A rod shakes samples in a chamber at down to -50 °C, with a stroke of 34 mm, up to 35 times a second. Design the flexible seal between rod and chamber floor. Melt water from the floor must drain through it into a pan.

The datum is the rod's axis and the underside of the seal's rim. The rim is held between the floor and a ring, both open to 178 mm. The ring's pocket is 209 mm across and 1.5 mm high, and six M4 screws cross it on a 193 mm circle, the first at 15 degrees. At the rod, the seal sits on a 20 mm spigot between faces 44 mm across and 1.2 mm apart. The lower face moves from 12.7 mm below the datum to 21.3 mm above it. The pan lies 32 mm below the datum.

Tools: 4,000 euros at most. Yearly need: 300.

Between the clamped edges lie 67 mm. At the top of the stroke a straight line there measures √(67² + 21.3²) = 70.3 mm, so a flat sheet would be stretched by 5% on every stroke. I mould in a sagging fold instead. Along it the rubber is about 75 mm long, so it bends and is never pulled tight.

The fold's bottom has a 30 mm radius, to keep the bending gentle. With the rod down it is also the lowest point, so the 6 mm drain hole sits there, 48 mm from the axis. If the rod stops at the top, the low point moves outwards and some water stays in the fold, so the rod must be brought to the bottom of its stroke before the chamber thaws.

Silicone stays flexible at -50 °C. The wall is 1.5 mm throughout, and the 1.2 mm gap at the rod squeezes it by 0.3 mm. On the rim, two beads 0.5 mm high seal on either side of the six 4.5 mm screw holes.

With an even wall and no undercut, a simple two-part compression mould is enough, which suits the tool limit. Its life in the cold is still to be tested.

CAD program (FreeCAD, mm):

```python
"""Diaphragm. It sags in a fold, which gives the slack for the stroke and drains the chamber floor into the pan."""

import FreeCAD as App
import Part
from FreeCAD import Vector
from math import cos, radians, sin, tan

CLEAR = {3: 3.4, 4: 4.5, 5: 5.5, 6: 6.6}
FLOOR_T = 2
FLOOR_Z = 285
UNDER_Z = FLOOR_Z - FLOOR_T
CLAMP_D = 208
MEMBRANE = 1.5
MEMBRANE_SQUEEZE = 0.3
BEADS = (91.5, 101.5)
BEAD_H = 0.5
CLAMP_Z = UNDER_Z - MEMBRANE
CLAMP_SCREWS = [(96.5 * cos(radians(a)), 96.5 * sin(radians(a)), 0) for a in range(15, 360, 60)]
PLATFORM_Z = 270
COLLAR_H = 5
SPIGOT_D = 20
COLLAR_Z = PLATFORM_Z - COLLAR_H
COLLAR_TOP = COLLAR_H - MEMBRANE + MEMBRANE_SQUEEZE
HUB = COLLAR_Z + COLLAR_TOP - CLAMP_Z
FOLDS, FOLD_R = [(SPIGOT_D / 2, HUB), (27, HUB), (50, HUB - 14), (85, 0), (CLAMP_D / 2, 0)], [8, 30, 8]
WEEP_D, WEEP_AT = 6, (31, 37, HUB)  # at the bottom of the fold


def left(way):
    """Normal to the left of a direction in the XZ plane."""
    return way.cross(Vector(0, 1, 0))


def strip(corners, t, radii):
    """Section of bent sheet: corners and radii lie on one face, the rubber to its left."""
    points = [Vector(x, 0, z) for x, z in corners]
    ways = [(b - a).normalize() for a, b in zip(points, points[1:])]

    # points along the face, each with its normal: ends of the sheet, and start, middle and end of each bend
    spots = [(points[0], left(ways[0]))]
    for p, u, v, r in zip(points[1:], ways, ways[1:], radii):
        length = r * tan(u.getAngle(v) / 2)
        start, end = p - u * length, p + v * length
        middle = (left(u) + left(v)).normalize()
        to_centre = r if v.dot(left(u)) > 0 else -r
        centre = start + left(u) * to_centre
        spots += [(start, left(u)), (centre - middle * to_centre, middle), (end, left(v))]
    spots.append((points[-1], left(ways[-1])))

    edges = []
    for shift in (0, t):
        line = [p + n * shift for p, n in spots]
        for i in range(0, len(line) - 1, 3):
            edges.append(Part.makeLine(line[i], line[i + 1]))
            if i + 3 < len(line):
                edges.append(Part.Arc(line[i + 1], line[i + 2], line[i + 3]).toShape())
    for p, n in (spots[0], spots[-1]):
        edges.append(Part.makeLine(p, p + n * t))
    return Part.Face(Part.Wire(Part.sortEdges(edges)[0]))


def holes(shape, points, d, deep):
    """Holes in the shape, to that depth on both sides of each point."""
    return shape.cut([Part.makeCylinder(d / 2, 2 * deep, Vector(*p) - Vector(0, 0, deep)) for p in points])


diaphragm = strip(FOLDS, MEMBRANE, FOLD_R).revolve(Vector(0, 0, 0), Vector(0, 0, 1), 360)
# sealing beads on both sides of the screws
diaphragm = diaphragm.fuse([Part.makeTorus(r, 0.8, Vector(0, 0, MEMBRANE + BEAD_H - 0.8)) for r in BEADS])
diaphragm = diaphragm.removeSplitter()
diaphragm = holes(diaphragm, CLAMP_SCREWS, CLEAR[4], MEMBRANE)
diaphragm = holes(diaphragm, [WEEP_AT], WEEP_D, 10)

result = diaphragm
Part.show(result)
```
